This plate is the backbone of a quadcopter: it lies on the four arms and carries everything above. Positions run from the quadcopter's centre, midway between its four rotors, x forward, y left, in mm.

- Arms: 18 wide, 55° from x, each held between this plate and a clamp plate below, 2 thick, by M3 bolts at (±31.5, ±15.25) and (±45.3, ±34.9). The outer bolts must be drivable from below with one key.
- Each rotor lifts 39 N, 182 mm out from the inner bolt.
- Posts of 6 mm diameter, with M3 threads, stand over the inner bolts and at (92.5, ±15.25) and (-113, ±15.25).
- Circuit boards: M3 on a 30.5 square at the centre.
- Video transmitter, centred at x = -65: M3 on a 30.5 square or M2 on a 20 square.
- Two upright camera plates, 2 thick (up to 2.2 as sold), at y = ±10.5. Each has a tongue from x = 63 to 82 that must be located fore and aft.
- 1,000 a year, outdoors and dry.

The hard load is the arm's leverage: at each outer bolt the arm presses up against this plate with 39 N × 182 mm / 24 mm = 296 N. I choose 2 mm 6061-T6, routed and anodised, because a press tool wouldn't pay at 1,000 a year.

The body is a strip 41 mm wide. Four lobes follow the arms to 8 mm beyond the outer bolts, so the plate backs each arm past its last fixing. The outer bolt holes are 4.25 mm, +0.08/0, for self-clinching nuts, which need no spanner above. A 4.2 mm hole would be 0.05 mm too small: the usual M3 nut has a shank of up to 4.22 mm and wants a finished hole of 4.25 to 4.33 mm. All other M3 holes are 3.2 mm, the M2 holes 2.2 mm.

The camera plates' slots are 19.05 mm long, which leaves 0.05 mm fore and aft, and 2.25 mm wide for the sheet as sold. Their ends must be square to locate the tongue, so the cutter's corner reliefs, 1.1 mm in radius, lie beside it.

Four windows and two six-cornered vents take out metal between the fixings. The tail has a 10 mm hole between two M3 holes.

The model, in FreeCAD:

```python
"""Lower deck."""

import math
import FreeCAD as App
import Part
from FreeCAD import Vector

DIAGONAL = 427
MOTOR_X = 136.5
MOTOR_Y = math.sqrt((DIAGONAL / 2) ** 2 - MOTOR_X**2)
ROTORS = [("front left", 1, 1, -1, 10), ("front right", 1, -1, 1, 56), ("rear right", -1, -1, -1, 3), ("rear left", -1, 1, 1, 73)]
DECK_T = 2
TOP_T = 2
M2_CLEAR = 2.2
M3_CLEAR = 3.2
PRESS_NUT_HOLE = 4.25  # +0.08/0 when finished, for a self-clinching nut M3
STACK = 30.5  # the standard square of FPV boards, M3
SMALL_STACK = 20  # the smaller standard square, M2
POST_Y = 15.25
NOSE_POST_X, MID_POST_X, TAIL_POST_X = 92.5, 31.5, -113
MID_POSTS = [(sx * MID_POST_X, sy * POST_Y) for _, sx, sy, _, _ in ROTORS]
END_POSTS = [(x, sy * POST_Y) for x in (NOSE_POST_X, TAIL_POST_X) for sy in (1, -1)]
STACK_HOLES = [(sx * STACK / 2, sy * STACK / 2) for _, sx, sy, _, _ in ROTORS]
ARM_W = 18
ARM_ANGLE = math.atan2(MOTOR_Y - POST_Y, MOTOR_X - MID_POST_X)
INNER_BOLT = math.hypot(MOTOR_Y - POST_Y, MOTOR_X - MID_POST_X)
OUTER_BOLT = INNER_BOLT - 24


def on_arm(back, aside=0):
    """The place on the front left arm so far back from the motor, and so far toward the tail's side."""
    c, s = math.cos(ARM_ANGLE), math.sin(ARM_ANGLE)
    return MOTOR_X - back * c - aside * s, MOTOR_Y - back * s + aside * c


def fore_and_aft(corners):
    """The corners, then their mirror images behind the middle."""
    return corners + [(-x, y, r) for x, y, r in reversed(corners)]


OUTER_BOLTS = [(sx * on_arm(OUTER_BOLT)[0], sy * on_arm(OUTER_BOLT)[1]) for _, sx, sy, _, _ in ROTORS]
LOBE_END = OUTER_BOLT - 8  # where this plate and the clamp plate end on the arms
DECK_HALF = 20.5
NOSE = [(86, 9.8, 2), (NOSE_POST_X + 4.3, 11.2, 3.8), (NOSE_POST_X + 4.3, 19.4, 3.8)]
DECK_LOBE = [(50, DECK_HALF, 5.5), (*on_arm(LOBE_END, -ARM_W / 2), 2), (*on_arm(LOBE_END, ARM_W / 2), 2), (18, DECK_HALF, 6)]
DECK_OUTLINE = NOSE + fore_and_aft(DECK_LOBE) + [(-116.5, 19.3, 8), (-127.5, 12.5, 6), (-131, 0, 22)]
DECK_VENT = [(50.5, 4.5, 3), (44, 12.5, 3), (38.5, 8, 3)]  # one ahead of the clamp plate, one behind
DECK_WINDOWS = [(74.5, 12.5, 16, 2.5), (60.5, 9, 14, 4), (-65, 15, 15, 3), (-85.5, 14, 15, 3)]  # x, length, width, radius
VTX_X = -65  # the video transmitter's two hole squares
TAIL_HOLE_X, TAIL_HOLE_Y, TAIL_HOLE_D = -123.5, 10, 10  # a wide hole between two M3 holes
CAMERA_W = 19  # the standard micro FPV camera, M2 pivots
CHEEK_T = TOP_T
LOWER_TABS = [(63, 82)]
TAB_PLAY, SHEET_PLAY = 0.05, 0.25  # in the slots: along the routed tab, and across the laminate as it is sold
TAB_SLOT_W = CHEEK_T + SHEET_PLAY
CUTTER_RELIEF_R = 1.1


def all_round(half):
    """The corners, then their mirror images on -y."""
    return half + [(x, -y, r) for x, y, r in reversed(half) if y]


def outline(half):
    """A face that is symmetric about x, from the rounded corners of its half."""
    corners = all_round(half)
    points = [Vector(x, y, 0) for x, y, _ in corners]
    arcs = []
    for i, (_, _, radius) in enumerate(corners):
        corner = points[i]
        back = (points[i - 1] - corner).normalize()
        ahead = (points[(i + 1) % len(points)] - corner).normalize()
        half_angle = back.getAngle(ahead) / 2
        reach = radius / math.tan(half_angle)
        middle = corner + (back + ahead).normalize() * (radius / math.sin(half_angle) - radius)
        arcs.append((corner + back * reach, middle, corner + ahead * reach))
    edges = []
    for arc, following in zip(arcs, arcs[1:] + arcs[:1]):
        edges.append(Part.Arc(*arc).toShape())
        edges.append(Part.LineSegment(arc[2], following[0]).toShape())
    return Part.Face(Part.Wire(edges))


def lower_tab_slots():
    """Square ends locate the camera plates fore and aft; the cutter's reliefs lie beside the tabs."""
    slots = []
    r = CUTTER_RELIEF_R
    for start, end in LOWER_TABS:
        x0, x1 = start - TAB_PLAY / 2, end + TAB_PLAY / 2
        for side in (1, -1):
            y = side * (CAMERA_W + CHEEK_T) / 2
            y0, y1 = y - TAB_SLOT_W / 2, y + TAB_SLOT_W / 2
            edges = [
                Part.LineSegment(Vector(x0, y0, 0), Vector(x0, y1, 0)),
                Part.Arc(Vector(x0, y1, 0), Vector(x0 + r, y1 + r, 0), Vector(x0 + 2 * r, y1, 0)),
                Part.LineSegment(Vector(x0 + 2 * r, y1, 0), Vector(x1 - 2 * r, y1, 0)),
                Part.Arc(Vector(x1 - 2 * r, y1, 0), Vector(x1 - r, y1 + r, 0), Vector(x1, y1, 0)),
                Part.LineSegment(Vector(x1, y1, 0), Vector(x1, y0, 0)),
                Part.Arc(Vector(x1, y0, 0), Vector(x1 - r, y0 - r, 0), Vector(x1 - 2 * r, y0, 0)),
                Part.LineSegment(Vector(x1 - 2 * r, y0, 0), Vector(x0 + 2 * r, y0, 0)),
                Part.Arc(Vector(x0 + 2 * r, y0, 0), Vector(x0 + r, y0 - r, 0), Vector(x0, y0, 0)),
            ]
            slots.append(Part.Face(Part.Wire([edge.toShape() for edge in edges])))
    return slots


def holes(places, diameter):
    """Cylinders through the deck at the places."""
    return [Part.makeCylinder(diameter / 2, DECK_T, Vector(x, y, 0)) for x, y in places]


def vtx_square(size):
    """The corners of a hole square of the video transmitter."""
    return [(VTX_X + sx * size / 2, sy * size / 2) for sx in (1, -1) for sy in (1, -1)]


up = Vector(0, 0, DECK_T)
deck = outline(DECK_OUTLINE).extrude(up)

openings = [outline([(sx * x, y, r) for x, y, r in DECK_VENT]) for sx in (1, -1)]
for x, length, width, radius in DECK_WINDOWS:
    openings.append(outline([(x + length / 2, width / 2, radius), (x - length / 2, width / 2, radius)]))
openings += lower_tab_slots()

cutters = [face.extrude(up) for face in openings]
cutters += holes(MID_POSTS + END_POSTS + STACK_HOLES + [(TAIL_HOLE_X, TAIL_HOLE_Y), (TAIL_HOLE_X, -TAIL_HOLE_Y)], M3_CLEAR)
cutters += holes(OUTER_BOLTS, PRESS_NUT_HOLE)
cutters += holes(vtx_square(STACK), M3_CLEAR)
cutters += holes(vtx_square(SMALL_STACK), M2_CLEAR)
cutters += holes([(TAIL_HOLE_X, 0)], TAIL_HOLE_D)

result = deck.cut(cutters)
Part.show(result)
```
